A robot's upper arm holds two joint drives at right angles, and this is the structure that joins them; 100 are needed a year. With the origin where their axes cross, the shoulder drive lies along z with its output face at z = -29, a 76 mm flange that bears at z = -4, six M3 screws on a 68 mm circle and a 60 mm motor body that ends in a 61 mm board at z = 46, and the twist drive lies along x with its output face at x = 158.6, a 68 mm flange bearing at x = 136.6, six M3 on a 60 mm circle and a 52 mm body that ends in a 53 mm board at x = 94. The arm swings 100 degrees each way over a cup 84 mm across whose rim is at z = -19.6; with the arm straight, the cup's 80 mm stub stands behind the barrel from x = -47. The next link's end face, 78 mm across, turns at x = 156.6, leads must pass from one drive to the other inside, a cap closes the top, and the peak torques are 70 and 39 N m.

Two bearing seats square to each other, in a part that also shows, point to milling from a 6061 billet and painting. The seats, the faces that the flanges bear on and the threads are masked, as a coat of 0.05 mm would narrow a seat by 0.1 mm.

The barrel is 84 mm across and runs from z = -19 to 47, where its cap sits. The tube is 78 mm across and 156 mm long. Each flange drops into a bored seat 0.02 mm over its size and bears on an inner ring, 10 mm thick in the barrel and 8 mm in the tube, with the M3 threads cut right through.

Behind the tube's ring an undercut opens to 71 mm, which leaves a 3.5 mm wall and saves weight. There the section modulus is about 14,600 mm³, so even 70 N m gives only 5 MPa. A 25 mm passage joins tube and barrel for the leads.

The tube's underside is cut away near the barrel and reaches its full depth only about 70 mm out, so it swings clear over the cup's rim. An M2.5 thread holds the cap.

CAD program (CadQuery, mm):

```python
"""Upper arm housing."""

import math
import cadquery as cq


class Cartridge:
    def __init__(self, flange, circle, bolts, housing, gear):
        self.flange = flange
        self.circle = circle
        self.bolts = bolts
        self.housing = housing
        self.seat = gear + 3  # face that bears on the link


LARGE = Cartridge(flange=76, circle=68, bolts=6, housing=60, gear=22)
MEDIUM = Cartridge(flange=68, circle=60, bolts=6, housing=52, gear=19)
PILOT_DEPTH = 2
SEAM_GAP = 0.6
LINK_WALL = 3
SINK = 10


class UpperArm:
    cross = LARGE
    twist = MEDIUM
    d = 84
    half = 63
    seam = -19
    cap = 16
    nose = 8
    tip = 20
    tube = 78
    length = 156
    step = 70
    blend = 6
    band = 8


BAND_RISE = 0.8
CROSS_RING = 10
TWIST_RING = 8
LEAD = 0.4


def egg(r, tip, distance, z):
    """Two circles on X joined by their tangents."""
    angle = math.acos((r - tip) / distance)
    ax, ay = r * math.cos(angle), r * math.sin(angle)
    bx, by = distance + tip * math.cos(angle), tip * math.sin(angle)
    return (
        cq.Workplane("XY", origin=(0, 0, z))
        .moveTo(ax, ay)
        .threePointArc((-r, 0), (ax, -ay))
        .lineTo(bx, -by)
        .threePointArc((distance + tip, 0), (bx, by))
        .close()
    )


def housing_outside(link):
    r, top, slope = link.tube / 2, link.half - link.cap, link.seam + 4
    band = link.length - link.band

    profile = (
        cq.Sketch()
        .polygon([
            (0, 0), (link.length, 0), (link.length, r + BAND_RISE), (band, r + BAND_RISE),
            (band - 1.5, r), (link.step + 12, r), (0, r - 4), (0, 0),
        ])
        .vertices(cq.selectors.NearestToPointSelector((link.step + 12, r, 0)))
        .fillet(300)
        .reset()
        .vertices(cq.selectors.NearestToPointSelector((band - 1.5, r, 0)))
        .fillet(4.5)
        .reset()
    )
    underside = (
        cq.Sketch()
        .polygon([(-1, 2), (-1, -r - 1), (link.step + 3, -r - 1), (link.step - 3, slope), (-1, 2)])
        .vertices(cq.selectors.NearestToPointSelector((link.step - 3, slope, 0)))
        .fillet(6)
        .reset()
    )

    def is_rim(e):
        p = e.positionAt(0.5)
        return p.z < 1 and 1 < p.x < link.step + 4 and e.geomType() != "LINE"

    neck = (
        cq.Workplane("XZ")
        .placeSketch(profile)
        .revolve(360, (0, 0, 0), (1, 0, 0))
        .cut(cq.Workplane("XZ").placeSketch(underside).extrude(r + 1, both=True))
        .edges()
        .filter(is_rim)
        .fillet(2.5)
    )

    def is_joint(e):
        p = e.positionAt(0.5)
        return (
            3.5 < p.z < top - 1
            and 0 < p.x < link.d / 2 + link.nose + 1
            and e.geomType() not in ("LINE", "CIRCLE")
        )

    barrel = egg(link.d / 2, link.tip, link.d / 2 + link.nose - link.tip, 3).extrude(top - 3)
    return (
        cq.Workplane("XY", origin=(0, 0, link.seam))
        .circle(link.d / 2)
        .extrude(3 - link.seam)
        .union(barrel)
        .union(neck)
        .edges()
        .filter(is_joint)
        .fillet(link.blend)
    )


link = UpperArm
top = link.half - link.cap
cross_seat = link.seam - SINK + link.cross.seat
tube_seat = link.length + SEAM_GAP + PILOT_DEPTH - link.twist.seat
floor = link.step + 7

# The bored seats with the round pockets behind them
cross_r = (link.cross.flange + 0.02) / 2
cross_pocket_r = link.cross.housing / 2 + 1
cap_r = link.d / 2 - LINK_WALL
cross_bore = (
    cq.Workplane("XZ")
    .polyline([
        (0, link.seam),
        (cross_r + LEAD, link.seam),
        (cross_r, link.seam + LEAD),
        (cross_r, cross_seat),
        (cross_pocket_r, cross_seat),
        (cross_pocket_r, cross_seat + CROSS_RING),
        (cap_r, cross_seat + CROSS_RING),
        (cap_r, top),
        (0, top),
    ])
    .close()
    .revolve(360, (0, 0, 0), (0, 1, 0))
)

twist_r = (link.twist.flange + 0.02) / 2
twist_pocket_r = link.twist.housing / 2 + 1
chamber_r = (link.tube - 2 * LINK_WALL - 1) / 2  # the undercut that thins the tube's wall
twist_bore = (
    cq.Workplane("XZ")
    .polyline([
        (floor, 0),
        (link.length, 0),
        (link.length, twist_r + LEAD),
        (link.length - LEAD, twist_r),
        (tube_seat, twist_r),
        (tube_seat, twist_pocket_r),
        (tube_seat - TWIST_RING, twist_pocket_r),
        (tube_seat - TWIST_RING, chamber_r),
        (floor, chamber_r),
    ])
    .close()
    .revolve(360, (0, 0, 0), (1, 0, 0))
)

# The link's threads for the cartridges
cross_threads = (
    cq.Workplane("XY", origin=(0, 0, cross_seat))
    .polarArray(link.cross.circle / 2, 180 / link.cross.bolts, 360, link.cross.bolts)
    .circle(3 / 2)
    .extrude(CROSS_RING)
)
twist_threads = (
    cq.Workplane("YZ", origin=(tube_seat, 0, 0))
    .polarArray(link.twist.circle / 2, 0, 360, link.twist.bolts)
    .circle(3 / 2)
    .extrude(-TWIST_RING)
)

# Cap screw: M2.5 thread and its tap drill
cap_screw = cq.Workplane("XY", origin=(link.d / 2 + link.nose - 7, 0, top))
cap_thread = cap_screw.circle(2.5 / 2).extrude(-6)
cap_drill = cap_screw.circle(2.05 / 2).extrude(-(6 + 3 * 0.45))

passage = link.twist.housing / 2 - 1
cable_passage = (
    cq.Workplane("YZ", origin=(floor, 0, passage / 2 + 1))
    .circle(passage / 2)
    .extrude(-(floor - link.d / 2 + 9))
)

result = (
    housing_outside(link)
    .cut(cross_bore)
    .cut(twist_bore)
    .cut(cross_threads)
    .cut(twist_threads)
    .cut(cap_thread)
    .cut(cap_drill)
    .cut(cable_passage)
)
```
